- Design the clamp that joins a prosthetic shin to the tube below it. Ten a year.
- Datum: the shin's lower shoulder, 45 mm across; depths run down.
- From the shoulder hangs a spigot, 36 mm in diameter and 18 mm long, with a radius of 0.8 mm at its root. The 30 mm tube plugs into the spigot's bore, which takes the bending. The clamp must keep the tube from pulling out or turning.
- The tube's free part ends at 37.5 mm on the foot's adapter, which flares below that. If the fitter cuts the tube, the adapter rises by up to 5 mm, and is then 33 mm across at the clamp's lower end.
- The fitter slackens it with a hex key to set the toe-out.
- A camera marker with an M3 stud and a 9 mm foot goes on the outer side, near the top.
- Dry indoor use; trouser cloth rubs on it.

The clamp has to grip two diameters in line, so it is turned in one setting from 7075: 36.04 mm over the spigot, then 30 mm over the tube. It is 38 mm high and fills the space down to the adapter. The lowest 5.5 mm are opened to 36 mm, so a shortened tube can bring the adapter's neck up inside.

One slit of 2 mm at the rear lets it close. Two M4 bolts cross it, at 10 and 26 mm below the shoulder, so spigot and tube each have their own. They sit 21.3 mm from the axis, which leaves 1 mm between their holes and the spigot's bore. Each has 8 mm of thread in the far lip, two diameters, which aluminium needs.

The outside is 51 mm, with edges rounded or bevelled by 2.5 mm for the cloth, and spot faces sink the bolt heads most of the way. A small flat with an M3 thread seats the marker.

CAD program (CadQuery, mm):

```python
"""Collar. z = 0 is its lower end and z runs up, so the shin's shoulder lies at z = 38; +y is the rear and -x the outer side."""

import cadquery as cq

SPIGOT_D = 36
SPIGOT_L = 18
PYLON_D = 30
COLLAR_D, COLLAR_H, COLLAR_EDGE, SLIT = 51, 38, 2.5, 2
COLLAR_MOUTH, COLLAR_MOUTH_L = 36, 5.5  # it passes over the foot adapter's neck when the pylon is cut shorter
PINCH, PINCH_L, PINCH_Y, PINCH_SEAT, PINCH_ZS, PINCH_HEAD = 4, 16, 21.3, 7, (12, 28), 8
MARKER_FOOT = 9
MARKER_STUD = 3
ANKLE_MARKER_Z, ANKLE_MARKER_TURN, MARKER_SPOT = 30, -22, 0.5


def pinch_cylinders(x, diameter, length):
    """Cylinders on both pinch screw axes, from x along +x (or -x for a negative length)."""
    return (
        cq.Workplane("YZ")
        .workplane(offset=x)
        .pushPoints([(PINCH_Y, z) for z in PINCH_ZS])
        .circle(diameter / 2)
        .extrude(length)
    )


COLLAR_STEP = COLLAR_H - SPIGOT_L - 1

collar = (
    cq.Workplane("XZ")
    .moveTo(COLLAR_MOUTH / 2, 0)
    .lineTo(COLLAR_D / 2 - COLLAR_EDGE, 0)
    .tangentArcPoint((COLLAR_D / 2, COLLAR_EDGE), relative=False)
    .lineTo(COLLAR_D / 2, COLLAR_H - COLLAR_EDGE)
    .lineTo(COLLAR_D / 2 - COLLAR_EDGE, COLLAR_H)
    .lineTo(SPIGOT_D / 2 + 1, COLLAR_H)
    .lineTo(SPIGOT_D / 2 + 0.02, COLLAR_H - 1)
    .lineTo(SPIGOT_D / 2 + 0.02, COLLAR_STEP)
    .lineTo(PYLON_D / 2, COLLAR_STEP)
    .lineTo(PYLON_D / 2, COLLAR_MOUTH_L)
    .close()
    .revolve(360, (0, 0), (0, 1))
)
collar = collar.cut(cq.Workplane("XY").box(SLIT, COLLAR_D, COLLAR_H, centered=(True, False, False)))

collar = (
    collar
    .cut(pinch_cylinders(PINCH_SEAT, PINCH_HEAD, COLLAR_D))
    .cut(pinch_cylinders(PINCH_SEAT, PINCH + 0.5, -PINCH_SEAT))
    .cut(pinch_cylinders(PINCH_SEAT, PINCH, -PINCH_L))
    .cut(pinch_cylinders(PINCH_SEAT - PINCH_L, PINCH_HEAD, -COLLAR_D))  # the threads end on a spot face
)

ankle_marker_seat = cq.Workplane("YZ", origin=(MARKER_SPOT - COLLAR_D / 2, 0, ANKLE_MARKER_Z))
marker_spot = ankle_marker_seat.circle(MARKER_FOOT / 2 + 0.5).extrude(-2)
marker_hole = ankle_marker_seat.circle(MARKER_STUD / 2).extrude(COLLAR_D / 4)
for tool in (marker_spot, marker_hole):
    collar = collar.cut(tool.rotate((0, 0, 0), (0, 0, 1), ANKLE_MARKER_TURN))

result = collar
```
